A terminal cage rises on its screw to clamp a cable. Once it has risen, a cable pushed in behind it would seem connected and hang loose. This part prevents that and screens the cage's live end. Heights are from the cage's outer floor, in the direction of clamping.

- Cage: 14.4 mm wide, 19.45 high. Its opening runs from height 2 to 11.4.
- Each 2 mm side wall has a notch in its end, 2.4 wide and 1.6 deep, centred at height 9.7.
- The cage rises 8.4 mm. The housing's cable mouth, 10.3 × 9.4, lines up with the opening when the cage is down.
- Between cage and housing there is 1.1 mm. Below the lowered cage there is 6.1 mm.
- It must insulate, follow the cage both ways, and let a 9.2 mm cable through.
- No fastener; 600,000 a year.

With 1.1 mm of room, the shutter can only be a thin plate that travels with the cage. It is 0.9 mm thick and as wide as the cage, moulded in flame-retardant PA6 with glass for stiffness at that thickness.

Two pegs, 2.28 mm high, enter the cage's notches and carry it up and down. The housing wall in front keeps them in, so nothing has to snap or be glued.

A 10.3 × 9.4 mm opening matches the cable mouth while the cage is down. Below the floor a tail of 5.9 mm follows, close to the 6.1 mm available. With the cage fully up, floor and tail cover the mouth behind the 1 mm clamping gap, except for a slit of about 0.5 mm, too narrow for any cable this terminal takes.

The part in CadQuery (millimetres):

```python
"""Shutter. Covers the cage's face, and shuts the mouth behind its floor as it rises"""

import cadquery as cq

FIT = 0.12
SEAT = 5.15
COPPER_T = 3
CAGE_W = 14.4
CAGE_L = 8.8
CAGE_T = 2
CAGE_GAP = 1
FLAP_GAP = 0.05
OPENING = 9.4
SHUTTER_T = 0.9
SHUTTER_TAIL = 5.9
NOTCH_W = 2.4
CAGE_NUT = 2 * CAGE_T + FLAP_GAP
CAGE_H = CAGE_T + OPENING + COPPER_T + CAGE_GAP + CAGE_NUT

CAGE_X = (CAGE_W - CAGE_T) / 2

face = cq.Workplane("XZ", origin=(0, CAGE_L / 2, 0))
plate = (
    face.moveTo(0, (CAGE_H - SHUTTER_TAIL) / 2)
    .rect(CAGE_W, CAGE_H + SHUTTER_TAIL)
    .moveTo(0, CAGE_T + OPENING / 2)
    .rect(2 * SEAT, OPENING)
    .extrude(-SHUTTER_T)
    .edges("|Y")
    .fillet(0.5)
)
tabs = (
    cq.Workplane("XZ", origin=(0, CAGE_L / 2, 0))
    .pushPoints([(CAGE_X, CAGE_H / 2), (-CAGE_X, CAGE_H / 2)])
    .rect(CAGE_T, NOTCH_W - FIT)
    .extrude(SHUTTER_T)
)
shutter = plate.union(tabs)

result = shutter
```
